A folding two-blade propeller on a toy quadcopter needs a hub that turns with its spindle and lets both blades swing freely. Measured up from the spindle's shoulder, the spindle is 3.46 mm across with flats 2.76 mm apart, 3.7 mm high and tapered by half a degree a side, and a 1.4 mm screw enters its end; the blade roots are 1.6 mm thick, centred at 4.4 mm, with 2.6 mm bores 6.3 mm either side of the axis. A 1.2 mm thick cap lies above with its underside at 5.3 mm, a 5.3 mm middle boss down to 4.6 mm and 2.5 mm holes over the blade bores, and the arm's top is 0.3 mm below the shoulder. At 8,300 rpm each 0.42 g blade pulls outward with 9 N and lifts 0.18 N; 2,000,000 a year.

The screw must clamp the hub hard without touching the blades. So the middle boss rises to 4.6 mm and meets the cap's boss there, while the blades have 1.8 mm of space for their 1.6 mm roots, 0.1 mm free on each face.

The body is a plate 19 x 6.4 mm and 1.2 mm thick, moulded in ABS with both pins in one piece. The pins are 2.4 mm across and reach into the cap, which supports their upper ends. Even without the cap, 9 N acting 0.9 mm above the plate gives 8.1 N mm, and 8.1 / 1.36 mm³ is 6 MPa at the pin's root.

Below the plate a 5.5 mm boss reaches down to the shoulder, so the spindle's flats drive the hub over their full height. The socket has 0.04 mm clearance a side and the spindle's half-degree taper, and it ends under a 0.9 mm roof that the screw passes through.

The part in build123d (millimetres):

```python
"""Propeller hub. z is up along the spindle's axis, and the spindle's shoulder is at z = 14.8."""

import functools
import math
from build123d import *

DRAFT = 1
LEAN = math.tan(math.radians(DRAFT))
SMALL_CLEAR = 1.6
SPINDLE_D, SPINDLE_FLATS, SPINDLE_Z = 3.5, 2.8, (14.8, 18.5)
PIN_R, PIN_D, HUB_HALF = 6.3, 2.4, 3.2
HUB_PLATE_Z = (17.1, 18.3)
CAP_Z = 20.1
CAP_T = 1.2
CAP_CUP = 0.7
HUB_BOSS_D = 5.3


def post(at, root, tip, d, lean=LEAN):
    """A boss, or the pin that cores a hole: d across at its tip, drafted toward its root."""
    base = Plane((*at, root), z_dir=(0, 0, tip - root))
    return Solid.make_cone(d / 2 + abs(tip - root) * lean, d / 2, abs(tip - root), base) if lean else Solid.make_cylinder(d / 2, abs(tip - root), base)


def spindle_flats(grow=0):
    with BuildSketch() as section:
        Circle(SPINDLE_D / 2 + grow)
        Rectangle(SPINDLE_D + 1, SPINDLE_FLATS + 2 * grow, mode=Mode.INTERSECT)
    return section.sketch


@functools.cache
def make_hub():
    with BuildPart() as hub:
        with BuildSketch(Plane.XY.offset(HUB_PLATE_Z[0])):
            SlotCenterToCenter(2 * PIN_R, 2 * HUB_HALF)
        extrude(amount=HUB_PLATE_Z[1] - HUB_PLATE_Z[0])
        add(post((0, 0), HUB_PLATE_Z[0], SPINDLE_Z[0], 5.5))
        add(post((0, 0), HUB_PLATE_Z[1], CAP_Z - CAP_CUP, HUB_BOSS_D))
        with BuildSketch(Plane.XY.offset(HUB_PLATE_Z[1])):
            with PolarLocations(PIN_R, 2):
                Circle(PIN_D / 2)
        extrude(amount=CAP_Z + CAP_T - 0.1 - HUB_PLATE_Z[1])
        chamfer(hub.faces().sort_by(Axis.Z)[-2:].edges(), 0.3)
        with BuildSketch(Plane.XY.offset(SPINDLE_Z[0])):
            add(spindle_flats(0.02))
        extrude(amount=SPINDLE_Z[1] - SPINDLE_Z[0], taper=0.5, mode=Mode.SUBTRACT)
        Hole(SMALL_CLEAR / 2)
    return hub.part


result = make_hub()
```
